The lowest front door of a 762 mm wide switchgear section also lets in its cooling air. There are no fans or filters, and IP20 applies. It must open at least 90°.

Datum: section centreline, front plane, middle of the lower rail.

- Rails, 40 mm high, lie below and above, 533.4 mm between centres. Post faces are 30 mm behind the front plane.
- Hinge axis: 364 mm right, 13 mm deep. Bought pivot plates sit inside the door, top and bottom. Each has an 8 mm boss, 5 mm long, towards the rail, and 4 mm studs 30 and 55 mm inboard.
- Latch: snap-in, neck 9 × 80 mm, centred 360 mm left and 266.7 mm up. Its 6 mm rod runs down to the lower rail, 14 mm deep.
- Name plate: two M3 screws, 344 and 254 mm left, 467.4 mm up.

Make 240 a year.

A folded pan suits 240 doors a year, since laser and press brake need no dedicated tools. It is 3 mm DC01, 754 × 488.9 mm, powder-coated. That leaves 4 mm at each side, 2 mm below and 2.5 mm above. The bosses set the lower gap: 5 mm less the 3 mm flange.

The side flanges differ. The latch side is 30 mm deep and lands on the post as a stop. On the hinge side such a flange would sweep √(13² + 17²) = 21.4 mm about the pivot, reach 34 mm deep and strike the post. At 16 mm it sweeps 13.3 mm and clears.

Air enters through 224 slots of 19 × 6.5 mm, in 8 rows of 28 below the latch's neck. Each opens 114 mm², about 256 cm² together, and 6.5 mm keeps fingers out.

Both flanges have holes for the pivot plates, the lower one also for the latch rod. The name plate's M3 threads are cut straight into the face.

CAD program (CadQuery, mm):

```python
"""Vented door."""

import cadquery as cq

WIDE = 762
HOLE_PITCH = 25.4
SPAN = 21
PANEL_T = 3
BEND_R = 3
M3 = 3
POST_Y = 30
RAIL_H = 40
VENT_SLOT, VENT_COLUMNS, VENT_ROWS, VENT_ROW_PITCH, VENT_Z = (19, 6.5), 28, 8, 13.5, 170
DOOR_D = 24
DOOR_HINGE_D = 16
DOOR_SIDE_GAP = 4
DOOR_GAP = 2
DOOR_PLAY = 0.5
PIVOT_IN, PIVOT_Y, PIVOT_BOSS, PIVOT_PEGS = 17, 13, 8, (-30, -55)
LATCH_IN = 21
LATCH_Y = 14
LATCH_ROD_D = 6
LATCH_W, LATCH_H = 9, 80  # its neck in the door
PLATE_W, PLATE_X, PLATE_DROP = 104, 82, 66  # from the section's left edge and the rail above

half = WIDE / 2 - DOOR_SIDE_GAP
z0 = RAIL_H / 2 + DOOR_GAP
z1 = SPAN * HOLE_PITCH - RAIL_H / 2 - DOOR_GAP - DOOR_PLAY
t, relief = PANEL_T, PANEL_T + BEND_R
pivot_x = WIDE / 2 - PIVOT_IN
latch_x = LATCH_IN - WIDE / 2

# A panel in the plane y = 0 with four flanges to the rear and relieved corners.
sides = (
    cq.Workplane("XY", origin=(0, 0, z0 + relief))
    .polyline([
        (-half, 0), (half, 0), (half, DOOR_HINGE_D), (half - t, DOOR_HINGE_D),
        (half - t, t), (-half + t, t), (-half + t, POST_Y), (-half, POST_Y),
    ])
    .close()
    .extrude(z1 - z0 - 2 * relief)
    .edges("|Z and >>Y[1]").fillet(BEND_R)
    .edges("|Z and <Y").fillet(BEND_R + t)
)
top_and_bottom = (
    cq.Workplane("YZ", origin=(-half + relief, 0, 0))
    .polyline([
        (0, z0), (DOOR_D, z0), (DOOR_D, z0 + t), (t, z0 + t),
        (t, z1 - t), (DOOR_D, z1 - t), (DOOR_D, z1), (0, z1),
    ])
    .close()
    .extrude(2 * (half - relief))
    .edges("|X and >>Y[1]").fillet(BEND_R)
    .edges("|X and <Y").fillet(BEND_R + t)
)
door = sides.union(top_and_bottom)

# Pivots and latch rod
flange = cq.Workplane("XY", origin=(0, 0, z0))
door = (
    door
    .cut(flange.center(pivot_x, PIVOT_Y).circle(PIVOT_BOSS / 2).extrude(z1 - z0))
    .cut(
        flange.pushPoints([(pivot_x + x, PIVOT_Y) for x in PIVOT_PEGS])
        .circle(4 / 2)
        .extrude(z1 - z0)
    )
    .cut(flange.center(latch_x, LATCH_Y).circle((LATCH_ROD_D + 0.3) / 2).extrude(t))
)

# Latch neck, name plate screws and vents
front = cq.Workplane("XZ")
door = (
    door
    .cut(
        front.center(latch_x, SPAN * HOLE_PITCH / 2)
        .rect(LATCH_W + 0.2, LATCH_H + 0.2)
        .extrude(-t)
    )
    .cut(
        front.center(PLATE_X - WIDE / 2, SPAN * HOLE_PITCH - PLATE_DROP)
        .rarray(PLATE_W - 14, 1, 2, 1)
        .circle(M3 / 2)
        .extrude(-t)
    )
    .cut(
        front.center(0, VENT_Z)
        .rarray(HOLE_PITCH, VENT_ROW_PITCH, VENT_COLUMNS, VENT_ROWS)
        .slot2D(*VENT_SLOT)
        .extrude(-t)
    )
)

result = door
```
